The measuring shaft of a yarn hardness tester slides in two plain bearings, one at each end of a stainless stem. Friction here goes straight into the reading: 0.075 N is one point of the scale.

- Shaft: ground stainless, 2.95 mm across, sliding 3 mm. It must run freely without noticeable shake.
- Stem: 6.00 mm bore, 37 mm long, with a flat face at least 8.6 mm across at each end.
- The bearings' outer ends must lie 39 mm apart. A 6 mm flange on the shaft comes to rest on the upper one and sets the zero position.
- Load: the moving parts weigh 0.12 N, carried sideways when the tester is held level.
- The air is full of lint. Oil would stain the yarn, so none is allowed.
- 6,000 a year, two per tester.

Two things matter here: low drag without oil, and a fixed position along the stem. Phosphor bronze runs dry on stainless at this light load, where stainless on stainless could gall. Held level, the drag is about 0.2 x 0.12 = 0.024 N, a third of a point; the friction figure is still to be tested.

The bush is turned with a 6.03 mm body, so it presses into the stem with 0.03 mm of interference. That closes the 3.00 mm bore by about 0.02 mm and leaves some 0.03 mm of play on the shaft, a gap that also keeps most lint out.

An 8 mm rim, 1 mm thick, stops the bush at the stem's face. Pressing depth therefore can't shift the zero stop, and the shaft's 6 mm flange lands wholly on the rim. The body is 4 mm long. Small chamfers lead the bush into the stem and the shaft into the bush.

The model, in CadQuery:

```python
"""Bush."""

import cadquery as cq

EDGE = 0.3  # chamfer on turned edges
LEAD_IN = 0.2  # at the mouths of close bores
BUSH_D, BUSH_L, BUSH_RIM_D, BUSH_RIM_H, BUSH_TIGHT = 6, 4, 8, 1, 0.03
SHAFT_D = 3

seat = BUSH_D + BUSH_TIGHT

rim = cq.Workplane("XY").circle(BUSH_RIM_D / 2).extrude(BUSH_RIM_H)

result = (
    cq.Workplane("XY")
    .circle(seat / 2)
    .extrude(-BUSH_L)
    .faces("<Z")
    .edges()
    .chamfer(EDGE)
    .union(rim)
    .faces(">Z")
    .workplane()
    .hole(SHAFT_D)
    .edges("%CIRCLE")
    .edges(cq.selectors.RadiusNthSelector(0))
    .chamfer(LEAD_IN)
)
```
